A kettle's folding handle turns on two of these, 40,000 a year, each carrying 75 N across its axis. Outward from the inner face of a brittle cast iron lug runs a 3.5 mm hole, 5 mm long, to an outer face that leans 6 degrees; inward come a 2 mm steel strap with a 5.2 mm hole, which must stay free to turn, and four disc springs, 10 mm across with a 5.2 bore, that need a height of 1.4 mm, within 0.2, to press it on the lug. The lid's edge passes 7.5 mm inward of the same face, and the outer side can be reached only with light hammer blows.

The strap must turn however hard the joint is set, so the rivet has a shoulder that stops on the lug. It is 5 mm across and 3.4 long: 2 for the strap and 1.4 for the springs. Hammering cannot change that gap.

The head is 11 mm across, to back the 10 mm springs fully. It is 2.5 thick and ends 5.9 mm from the lug, so the lid passes with 1.6 mm to spare.

The tail is 3.4 mm across. Shear is 75 N / 9.1 mm² = 8 MPa, so it can be this slim, and a slim tail closes under light blows that spare the iron. Its peened head, 5.5 across and 1.5 high, is tilted 6 degrees to lie on the leaning face.

Soft C10C wire is cold headed with a straight tail, 7.5 mm long, and blackened; the tail is peened at assembly with the large head backed up. The program shows the rivet as set. Of the tail, 2.5 mm first stands out of the lug, to fill the peened head and the play in the hole: (19.6 + 2.7) mm³ / 9.1 mm² = 2.5 mm.

CAD program (CadQuery, mm):

```python
"""Pivot rivet. The shoulder bears on the lug at z = 0; the tail is peened over the lug's outer face."""

import cadquery as cq

LUG_T = 5
LUG_LEAN = 6
STRAP_T = 2
PIN_D = 5
RIVET_HEAD_D, RIVET_HEAD_H, RIVET_EDGE = 11, 2.5, 1
PEEN_D, PEEN_H = 5.5, 1.5
TAIL_D = 3.4
DISCS = 4
DISC_H = 0.35  # pressed down from 0.55
PIVOT_L = STRAP_T + DISCS * DISC_H


def dome(d, h):
    """A domed head that stands on z = 0."""
    radius = (d**2 / 4 + h**2) / (2 * h)
    return (
        cq.Workplane("XY")
        .sphere(radius)
        .translate((0, 0, h - radius))
        .intersect(cq.Workplane("XY").box(2 * d, 2 * d, 2 * h, centered=(True, True, False)))
    )


rivet = (
    cq.Workplane("XY", origin=(0, 0, -PIVOT_L))
    .circle(RIVET_HEAD_D / 2)
    .extrude(-RIVET_HEAD_H)
    .faces("<Z")
    .edges()
    .fillet(RIVET_EDGE)
)
pin = cq.Workplane("XY").circle(PIN_D / 2).extrude(-PIVOT_L)
tail = cq.Workplane("XY").circle(TAIL_D / 2).extrude(LUG_T + PEEN_H / 2)
peen = (
    dome(PEEN_D, PEEN_H)
    .rotate((0, 0, 0), (0, 1, 0), -LUG_LEAN)
    .translate((0, 0, LUG_T))
)

result = rivet.union(pin).union(tail).union(peen)
```
